Inside the thin torso of a small robot arm, this part carries the shoulder servo on a 17 mm post that enters it 22 mm from below, has an M3 thread in its wall 11 mm up, 35 degrees from the right towards the back, and brings up four wires; heights here are from that socket's mouth, on the post's axis. The servo (45.2 x 24.7 x 32 mm) stands tail down, its middle 5.5 mm to the right and its output axis 127 mm up, with M2 holes in the two faces that lie 32 mm apart, 29 mm below that axis and 10 mm either side, and a bracket on its horn sweeps a 22.6 mm radius. The horn faces left, and the 10 x 4 mm plug of the servo's lead goes into the tail from below, 11.5 mm right of the servo's middle. It also holds a controller 10.2 mm behind (holes 26.5 mm either side, 32 and 62 mm up; its plugs are drawn upwards from its top edge at 78 mm, and need room up to 87 mm), a lamp board 11 mm in front (holes 4.5 mm either side, 42.5 mm up), the torso's four screws (26.5 mm either side at 23 mm, 28.5 mm at 88 mm) and four flat leads 1.6 mm thick; it must bear 2.94 N m, 200 a year.

So many seats at different depths suit a print, and 200 a year pays for no mould. I print it in PETG, upright on the post's socket, with supports under the clamp's lugs, the ears, the standoffs, the flare and the comb.

The socket is a slit clamp. Above it a hollow column, 26 x 16 mm with 3.4 mm walls, flares into a pocket for the servo's tail. A 12 mm wide window at its foot lets the wires out at the back. The column is weakest there: bending by 2.94 N m over about 600 mm³ is 5 MPa across the layers, and twist at the open window is still to be tested.

The pocket stops 25.6 mm below the output axis, 3 mm clear of the bracket's sweep. It grips only 9.5 mm of the servo, so four countersunk M2 screws hold it, each with about 74 N at stall. Side rails join the torso's ears and carry the controller. A comb behind the pocket grips the four leads in 1.4 mm slits.

CAD program (build123d, mm):

```python
"""Spine. Carries the first servo on the post, so that the torso bears no load. Origin on the post's axis, 84 below the socket's mouth; x runs to the right, y to the back, z up."""

import math
from build123d import *

GAP = 0.2                       # a side, round a servo or tube in a printed pocket
SEAT = 0.1                      # a side, where screws draw a pocket's walls onto a servo
LEAD = 0.5                      # lead-in chamfer
CLEAR = {2: 2.4, 2.2: 2.6, 2.5: 2.9, 3: 3.4, 4: 4.5}
PILOT = {2.2: 1.8}              # for thread-forming screws
NUT_AF = 7
NUT_H = 3.2
WASHER_D = 9
SUNK_HEAD = 2.24                # ISO 10642 head, in diameters
BIG_TAIL = 35.1
BIG_W = 24.7
BIG_H = 32
BIG_FACE = 18.5
BIG_FAR = 29
BIG_ROW = 10
BIG_SOCKET = 11.5                               # two bus sockets in the tail
PLUG_L = 7
PLUG_SLOT = (5.6, 12)                           # a slot that a plug is threaded through
SLIT, SLIT_DEPTH, SLIT_PITCH = 1.4, 5, 3.3      # strain relief: a flat lead 1.6 thick is pressed in edgewise
COLLAR_D, COLLAR_TOP = 30, 40
POST_D, POST_BORE, POST_Z = 17, 12, (12, 106)   # bore and both ends
POST_PLAY = 0.1                                 # a push fit, which the clamp takes up
POST_PINS, POST_PIN_D = (19.5, 95), 3           # heights of the countersunk screws that clock it, in its near wall only; this part takes the upper one
PIN_TURN, PIN_SEAT = 35, 14
CLAMP_H, CLAMP_SLIT, CLAMP_RELIEF = 16, 1.2, 1.6   # a jaw is cut free in the socket
CLAMP_X, CLAMP_Y, CLAMP_Z = (-7.7, 6), 14, 9.5  # faces of its lugs, and its M4 screw from the socket's axis and mouth
SPINE_FOOT, SPINE_WALL = 84, 2.5
SPINE_COLUMN, COLUMN_WALL = (26, 16), 3.4
SPINE_FLARE, SPINE_TOP = 162, 185.4
EAR_T = 4
EAR_H = 8
BOSS_D = 7.6
STANDOFF_D, STANDOFF_PILOT = 5.5, 7
SUPPLY_WINDOW = (12, 11)
SPINE_COMB_Z, SPINE_COMB_X = (179, 183), -6.6   # holds the four leads to the arm
EAR_PLACES = [(26.5, 107), (28.5, 172)]         # x, z of the torso's screws
RAIL_X, RAIL_W = 26.5, 6
BOARD_SIZE, BOARD_Y, BOARD_Z = (60, 50), 10.2, 137
BOARD_HOLES = [(s * RAIL_X, y) for s in (-1, 1) for y in (-21, 9)]
BUS_DEPTH = 5
PLUG_ROOM = 7                                   # free above the plugs, to draw them
LAMP_Z = 126.5
LAMP_Y = -11
LAMP_SCREW = 4.5
BEAM_Z = 211
J1_FACE = -13                                   # x of the first horn
J1_X = J1_FACE + BIG_FACE
X, Y, Z = Vector(1, 0, 0), Vector(0, 1, 0), Vector(0, 0, 1)


def frame(at, x_dir, z_dir):
    return Location(Plane(at, x_dir=x_dir, z_dir=z_dir))


CLAMPS = [frame((0, 0, COLLAR_TOP), -X, -Z), frame((0, 0, SPINE_FOOT), -X, Z)]
NUT_SEAT = frame((CLAMP_X[0] + NUT_H, CLAMP_Y, CLAMP_Z), Z, -X)
PINNING = Rot(Z=PIN_TURN)


def block(xs, ys, zs, mode=Mode.ADD, r=0, along=Axis.Z, at=Location()):
    """A block between three pairs of faces, its edges along one axis rounded."""
    lows, highs = zip(*(sorted(pair) for pair in (xs, ys, zs)))
    solid = Solid.make_box(*(b - a for a, b in zip(lows, highs)), Plane(lows))
    add(at * (solid.fillet(r, solid.edges().filter_by(along)) if r else solid), mode=mode)


def pocket(xs, ys, zs, **options):
    block(xs, ys, zs, Mode.SUBTRACT, **options)


def boss(start, way, d, length, mode=Mode.ADD, at=Location()):
    add(at * Solid.make_cylinder(d / 2, length, Plane(start, z_dir=way)), mode=mode)


def bore(start, way, d, depth, at=Location()):
    boss(start, way, d, depth, Mode.SUBTRACT, at)


def sink(start, way, d, rim, at=Location()):
    """A 90 degree countersink or lead-in, rim across, on a hole of d."""
    add(at * Solid.make_cone(rim / 2, d / 2, (rim - d) / 2, Plane(start, z_dir=way)), mode=Mode.SUBTRACT)


def sunk_hole(start, way, d, depth):
    """For a countersunk screw, whose cone leaves the piece no play on it."""
    bore(start, way, CLEAR[d], depth)
    sink(start, way, CLEAR[d], SUNK_HEAD * d)


def mouth(plane, width, height):
    """The lead-in of a rectangular pocket that opens along the plane's z."""
    outer, inner = (Wire.make_rect(width + 2 * c, height + 2 * c, plane.offset(c - LEAD)) for c in (LEAD, 0))
    add(Solid.make_loft([inner, outer], ruled=True), mode=Mode.SUBTRACT)


def both(size):
    return -size, size


def about(middle, width):
    return middle - width / 2, middle + width / 2


def polar(r, angle, centre=(0, 0)):
    return centre[0] + r * math.cos(math.radians(angle)), centre[1] + r * math.sin(math.radians(angle))


def hexagon(flats):
    with BuildSketch(mode=Mode.PRIVATE) as sketch:
        RegularPolygon(flats / 2, 6, major_radius=False)
    return sketch.sketch


def post_socket(at, depth, lug_to, pin_z):
    """The seat of the post, from its mouth along z: a slit clamp that an M4 screw draws shut, and a countersunk screw that clocks the post"""
    (nut_face, head_face), lug = CLAMP_X, WASHER_D / 2 + 0.5
    reach = CLAMP_Y + lug
    block(CLAMP_X, (0, reach), (CLAMP_Z - lug, lug_to), r=2, at=at)
    bore((0, 0, 0), Z, POST_D + POST_PLAY, depth, at)
    sink((0, 0, 0), Z, POST_D + POST_PLAY, POST_D + POST_PLAY + 2 * LEAD, at)
    pocket(both(CLAMP_SLIT / 2), (0, reach), (0, CLAMP_H), at=at)
    pocket((-CLAMP_SLIT / 2, COLLAR_D), (-2, reach), (CLAMP_H, CLAMP_H + CLAMP_RELIEF), at=at)
    bore((nut_face, CLAMP_Y, CLAMP_Z), X, CLEAR[4], head_face - nut_face, at)
    bore((head_face, CLAMP_Y, CLAMP_Z), X, WASHER_D + 2 * GAP, COLLAR_D / 2, at)
    extrude(at * NUT_SEAT * hexagon(NUT_AF + 2 * SEAT), COLLAR_D / 2, mode=Mode.SUBTRACT)
    start, inward = PINNING * Pos(PIN_SEAT, 0, pin_z), Vector(*polar(-1, PIN_TURN))
    sunk_hole(start.position, inward, POST_PIN_D, PIN_SEAT - POST_BORE / 2)
    bore(start.position, -inward, SUNK_HEAD * POST_PIN_D + GAP, COLLAR_D / 2 - PIN_SEAT)


SERVO1_X = (J1_X - BIG_H / 2, J1_X + BIG_H / 2)
SERVO1_FOOT = BEAM_Z - BIG_TAIL
EARS = [(s * x, z) for s in both(1) for x, z in EAR_PLACES]
SPINE_BACK = BIG_W / 2 + GAP + SPINE_WALL
SPINE_SLITS = [SPINE_COMB_X + k * SLIT_PITCH for k in (3, 2, 1, 0)]
SPINE_COMB = (SPINE_SLITS[-1] - SLIT_PITCH, SPINE_SLITS[0] + SLIT_PITCH)

wide, deep = SPINE_COLUMN
head_x, head_y = BIG_H + 2 * (SEAT + SPINE_WALL), 2 * SPINE_BACK
floor = SERVO1_FOOT - SPINE_WALL
with BuildPart() as part:
    boss((0, 0, SPINE_FOOT), Z, COLLAR_D, POST_Z[1] + SPINE_WALL - SPINE_FOOT)
    block(both(wide / 2), both(deep / 2), (POST_Z[1], SPINE_FLARE), r=2)
    with BuildSketch(Plane.XY.offset(SPINE_FLARE)):
        RectangleRounded(wide, deep, 2)
    with BuildSketch(Plane((J1_X, 0, floor))) as head:
        RectangleRounded(head_x, head_y, 2)
    loft(ruled=True)
    extrude(head.sketch, SPINE_TOP - floor)
    pocket(both(head_x), (BOARD_Y + 1, head_y), (SPINE_FLARE, BOARD_Z + BOARD_SIZE[1] / 2 + PLUG_L - BUS_DEPTH + PLUG_ROOM))
    # a frame for the controller and the torso
    for x, z in EAR_PLACES:
        block(both(x + BOSS_D / 2), both(EAR_T / 2), about(z, EAR_H))
    for x in both(RAIL_X):
        block(about(x, RAIL_W), both(EAR_T / 2), [z for _, z in EAR_PLACES])
    for x, z in EARS:
        bore((x, EAR_T, z), -Y, CLEAR[2.2], 2 * EAR_T)
    for x, y in BOARD_HOLES:
        boss((x, 0, BOARD_Z + y), Y, STANDOFF_D, BOARD_Y)
        bore((x, BOARD_Y, BOARD_Z + y), -Y, PILOT[2.2], STANDOFF_PILOT)
    for x in both(LAMP_SCREW):
        boss((x, 0, LAMP_Z), -Y, STANDOFF_D, -LAMP_Y)
        bore((x, LAMP_Y, LAMP_Z), Y, PILOT[2.2], STANDOFF_PILOT)
    post_socket(CLAMPS[1], POST_Z[1] - SPINE_FOOT, CLAMP_H, POST_PINS[1])
    # the column is hollow, with a window for the supply wires
    pocket(both(wide / 2 - COLUMN_WALL), both(deep / 2 - COLUMN_WALL), (POST_Z[1] + SPINE_WALL, SPINE_FLARE - 2))
    bore((0, 0, POST_Z[1]), Z, POST_BORE, SPINE_WALL)
    pocket(both(SUPPLY_WINDOW[0] / 2), (0, COLLAR_D / 2), (POST_Z[1], POST_Z[1] + SUPPLY_WINDOW[1]))
    # servo pocket, its screws, and a slot under its plug
    pocket((SERVO1_X[0] - SEAT, SERVO1_X[1] + SEAT), both(BIG_W / 2 + GAP), (SERVO1_FOOT, SPINE_TOP))
    mouth(Plane((J1_X, 0, SPINE_TOP)), BIG_H + 2 * SEAT, BIG_W + 2 * GAP)
    for s in both(1):
        for y in both(BIG_ROW):
            sunk_hole((J1_X + s * head_x / 2, y, BEAM_Z - BIG_FAR), -s * X, 2, SPINE_WALL)
    pocket((J1_X + BIG_SOCKET - PLUG_SLOT[0] / 2, SERVO1_X[1]), (-PLUG_SLOT[1] / 2, head_y), (SPINE_FLARE + 3, SERVO1_FOOT))
    # comb for the leads to the arm
    block(SPINE_COMB, (SPINE_BACK, SPINE_BACK + SLIT_DEPTH), SPINE_COMB_Z)
    for x in SPINE_SLITS:
        pocket(about(x, SLIT), (SPINE_BACK, SPINE_BACK + SLIT_DEPTH), SPINE_COMB_Z)

result = part.part
```
